Between the two wheels of a climbing flipper, its toothed belt would sag inward whenever a step's edge presses on it. This part backs both runs and keeps the belt from wandering sideways. From the large wheel's axle, the small pulley's axle is 348.5 mm away; the belt's inner face leaves them at 75.5 and 43.6 mm radius. The small axle sits in eccentric bushes: a quarter turn, to tension the belt, moves it 1.5 mm along the flipper and 1.5 mm to one side. The belt is 40 mm wide and 4 mm thick, with teeth 2.5 mm high on its inside. Two side plates stand 50 mm apart, joined by four 10 mm posts at 102 mm along and 33 mm to either side, and at 296 mm along and 31 mm to either side. An edge can press with the robot's whole 430 N, in dust and grit. Eight a year are needed.

The two runs converge, so the guide is a tapered I-beam. I print it from PA12 powder, which allows ribs on both sides of a web and costs no tool.

Each run lies over a 3 mm flange, 0.2 mm below the teeth's tips, so the belt runs almost free until something pushes it in. It can rub lightly: the guide has 0.25 mm of play on its posts, and a quarter turn of the bushes brings one run in by 1.1 mm at the guide's far end. At 300 N of belt pull that presses with some 5 N. Lips 5 mm high stand 1 mm outside the belt's edges and overlap its body by 2.3 mm. A quarter turn of the bushes moves the other run out by 1.3 mm at the guide's far end, and leaves 1 mm of that overlap there.

A 1.5 mm web joins the flanges in the middle. Six cross ribs, 2 mm thick and 28 mm apart, spread to nearly the full width under the flanges, where the belt's edges would otherwise bend them, and neck down in between.

The guide is 49.6 mm wide and threads over the four posts through 10.5 mm holes. The plates keep it in place, so it needs no screws.

Both ends of each flange curve inward with a 10 mm radius, at their full 3 mm thickness. The flat between the curves leaves 93 mm of each run unbacked by the wheel and 73 mm by the pulley. An edge that presses there with 430 N, midway, slopes the belt by 12° even at 1 kN of belt pull. The next tooth, 10 mm along, then comes to the flange 2 mm low. It would catch on a square end; on the curve it meets a slope of 37° and slides up. Close beside a flange the same edge brings a tooth some 4 mm low, and the curves drop by 6.5 mm at the wheel's end and 4.8 mm at the pulley's.

The model, in CadQuery:

```python
"""Belt guide. A ribbed I-beam that backs both runs of the flipper's belt, and keeps it between two lips."""

import math
import cadquery as cq

WHEEL_R, TIP_R = 75.5, 43.6
TOOTH_H = 2.5
FLIPPER_BELT_W = 40
RUN_V = WHEEL_R - TOOTH_H - 0.2  # what backs the belt's teeth
FLIPPER_L = 348.5  # T10-1080 on 48 and 28 teeth
POST_L = 50
POSTS, POST_D = [(102, 33), (102, -33), (296, 31), (296, -31)], 10
GUIDE_ENDS, GUIDE_T, GUIDE_LIP, GUIDE_WEB, GUIDE_RIB, GUIDE_BAYS = (90, 288), 3, 5, 1.5, 2, 7
GUIDE_NOSE = 10  # the flanges' ends curve inward with this radius, so that no tooth catches on them


def level(h):
    """A workplane at h under the middle plane."""
    return cq.Workplane("XY", origin=(0, 0, -h))


def prism(corners, h):
    """A polygon's prism, h to each side of the middle plane."""
    return level(h).polyline(corners).close().extrude(2 * h)


def rounded(corners, r, h):
    """A polygon's prism with rounded corners."""
    return prism(corners, h).edges("|Z").fillet(r)


lean = math.asin((WHEEL_R - TIP_R) / FLIPPER_L)
edge = lambda x, rise: (RUN_V + rise - x * math.sin(lean)) / math.cos(lean)
wedge = lambda rise, x0, x1: [(x0, -edge(x0, rise)), (x1, -edge(x1, rise)), (x1, edge(x1, rise)), (x0, edge(x0, rise))]
(start, end), half = GUIDE_ENDS, POST_L / 2 - 0.2
belt = FLIPPER_BELT_W / 2 + 1
# The corners of these two are concentric, which keeps the flanges' thickness round the curves.
backing = rounded(wedge(0, start + GUIDE_RIB - GUIDE_T, end - GUIDE_RIB + GUIDE_T), GUIDE_NOSE, belt + 1)
hollow = rounded(wedge(-GUIDE_T, start + GUIDE_RIB, end - GUIDE_RIB), GUIDE_NOSE - GUIDE_T, half + 1)

slots = [((x + (start if x < FLIPPER_L / 2 else end)) / 2, y) for x, y in POSTS]
guide = (
    prism(wedge(GUIDE_LIP, start, end), half)
    .cut(hollow)
    .union(level(half).pushPoints(slots).slot2D(18, 10).extrude(2 * half))
    .union(level(half).pushPoints(POSTS).circle(POST_D / 2 + 2.5).extrude(2 * half))
    .union(prism(wedge(0, start, end), GUIDE_WEB / 2))
)
for x in (start + (end - start) * k / GUIDE_BAYS for k in range(1, GUIDE_BAYS)):
    wall = edge(x, -GUIDE_T / 2)
    side = [(-wall, 0.5 - half), (20 - wall, -5), (wall - 20, -5), (wall, 0.5 - half)]
    guide = guide.union(
        cq.Workplane("YZ", origin=(x - GUIDE_RIB / 2, 0, 0))
        .polyline(side + [(-y, -z) for y, z in side])
        .close()
        .extrude(GUIDE_RIB)
    )
guide = guide.cut(prism(wedge(GUIDE_LIP + 1, start - 0.5, end + 0.5), belt).cut(backing))
guide = guide.cut(level(POST_L).pushPoints(POSTS).circle((POST_D + 0.5) / 2).extrude(2 * POST_L))

result = guide
```
